The rear part of a robot vacuum's round top lifts off by hand to reach the dust bin, and is held by magnets. From the robot's centre, on the seat it lies on: the recess is 306 mm across and 4 deep; a fixed front plate ends 67.4 forward in a straight joint; a ring 86 across, centred 67 forward, stands in the recess; two 6 mm magnets lie flush in the seat, 30 to each side and 105 back. The seat has an opening for the bin, 129 wide, from 20 to 77 back, with finger notches out to 76 on each side, and the bin's lid lies 0.2 below the seat. A hand may press on the middle with 30 N. It is a visible surface that gets scratched and wiped daily; 50,000 are wanted each year.

I mould the cover in polycarbonate, which is stiff and tough enough for a thin plate that gets dropped. Bare, it scratches easily, so the outer face gets a clear hard coat: a UV-cured acrylic, sprayed on after moulding. At about 0.01 mm it changes no fit. It is 305 mm across with a 2 mm skin and a low skirt that fills the 4 mm recess. The front is cut straight, 0.8 mm from the fixed plate, and a round bay clears the ring by 0.3.

Ribs 1.0 mm thick reach down to the seat round the bin's opening and bridge the tips of the finger notches, so the skin is free only over about 148 x 79 mm. A push of 30 N in its middle bends it by about 0.18 x 30 x 79² / (2,300 x 2³) = 1.8 mm. The bin's lid is 2.2 mm below, and it would catch a harder push.

Two ring-shaped sockets hold magnets that meet those in the seat face to face. Ribs and sockets are on the underside and the finger notch runs straight through, so the cover comes from a plain two-part mould, gated at the skirt, and the outer face stays free of gate and ejector marks. The ribs and the sockets' walls are half as thick as the skin. At 1.3 mm they would be 65% of it, above the usual 50 to 60%, and would show on the outer face as sink lines.

The cover lies flush, with a gap of 0.5 mm round its edge and 0.8 in front, which gives a finger no hold. So its rear edge has a notch 25 mm wide and 15 deep, 18 degrees to the right of the middle. Under the notch a finger would meet the seat only 2 mm below the skin. I therefore ask the designer of the top frame, which forms the seat, for a hollow there, as wide, 8 deep and reaching 8 further forward. That gives a fingertip 10 mm under the skin. In the middle of the rear edge the blower would leave only about 7, too little for a good hold with a fingertip some 12 mm thick. The seat is 2.5 mm thick, so the hollow has to be a closed cup that hangs below it; with a 2 mm floor it clears the blower by 5.

The model, in build123d:

```python
"""Bin cover, of polycarbonate with a clear hard coat on its outer face.
Origin on the floor under the robot's centre, 77 below the seat; front toward -y."""

from build123d import *

DRAFT = 1
PLAY = 0.1                                  # across a seat that is glued or shut in
FAR = 400                                   # beyond any piece
PLATE_R = 152.5
FRAME_Z = 77
TOP_Z = 81
TURRET_Y = -67
WELL_R = 43
MAGNETS = [(-30, 105), (30, 105)]
NOTCH_W, NOTCH_DEEP, NOTCH_ANGLE = 25, 15, 18      # for a finger, in the rear edge; turned from the middle toward -x, clear of the blower


def box(x0, x1, y0, y1, r=0, inset=0):
    """A rectangle by its sides, with corner radius r, less an inset all round."""
    with BuildSketch() as sketch:
        with Locations(((x0 + x1) / 2, (y0 + y1) / 2)):
            w, h = abs(x1 - x0) - 2 * inset, abs(y1 - y0) - 2 * inset
            RectangleRounded(w, h, r - inset) if r > max(inset, 0) else Rectangle(w, h)
    return sketch.sketch


def circles(points, d):
    with BuildSketch() as sketch:
        with Locations(*[tuple(p[:2]) for p in points]):
            Circle(d / 2)
    return sketch.sketch


def disc(d, at=(0, 0)):
    return circles([at], d)


def both(outline):
    """An outline and its mirror image across x = 0."""
    return outline + outline.mirror(Plane.YZ)


def prism(outline, wide, narrow, along="z", draft=DRAFT):
    """The outline drawn from level `wide` to level `narrow`, where draft has made it smaller.
    Along x it lies in (y, z), along y in (x, z)."""
    plane = {"x": Plane.YZ.offset(wide), "y": Plane.XZ.offset(-wide), "z": Plane.XY.offset(wide)}[along]
    way = Vector(*[narrow - wide if axis == along else 0 for axis in "xyz"])
    solids = [Solid.extrude(face, way) for face in (plane.location * outline).faces()]
    if draft:
        sides = lambda solid: [f for f in solid.faces() if abs(f.normal_at().dot(way.normalized())) < 0.5]
        solids = [solid.draft(sides(solid), Plane(plane.origin, z_dir=way), draft) for solid in solids]
    return Part(solids)


def pad(outline, wide, narrow, along="z", draft=DRAFT):
    add(prism(outline, wide, narrow, along, draft))


def pocket(outline, wide, narrow, along="z", draft=DRAFT):
    add(prism(outline, wide, narrow, along, draft), mode=Mode.SUBTRACT)


def block(outline, start, end, along="z"):
    pad(outline, start, end, along, 0)


def pierce(outline, start, end, along="z"):
    pocket(outline, start, end, along, 0)


def trim(solid):
    add(solid, mode=Mode.INTERSECT)


def top_plate(y0, y1):
    """Part of the round top between two cross cuts, on a low skirt."""
    pad(disc(2 * PLATE_R), FRAME_Z, TOP_Z)
    pierce(disc(2 * PLATE_R - 4), FRAME_Z, TOP_Z - 2)
    trim(prism(box(-FAR, FAR, y0, y1), FRAME_Z, TOP_Z, draft=0))
    pierce(disc(2 * WELL_R + 0.6, (0, TURRET_Y)), FRAME_Z, TOP_Z)


with BuildPart() as part:
    top_plate(TURRET_Y + 0.4, FAR)
    # Ribs and sockets are half as thick as the skin, so that they don't show on it
    ribs = both(box(48, 125, TURRET_Y + 4, TURRET_Y + 5)) + both(box(74, 75, -55, 120)) + box(-68, 68, 8, 9) + box(-68, 68, 88, 89)
    block(ribs + (circles(MAGNETS, 8 + PLAY) - circles(MAGNETS, 6 + PLAY)), TOP_Z - 2, FRAME_Z)
    pocket(Rot(0, 0, NOTCH_ANGLE) * box(-NOTCH_W / 2, NOTCH_W / 2, PLATE_R - NOTCH_DEEP, PLATE_R + NOTCH_DEEP, 5), TOP_Z, FRAME_Z)

result = part.part
```
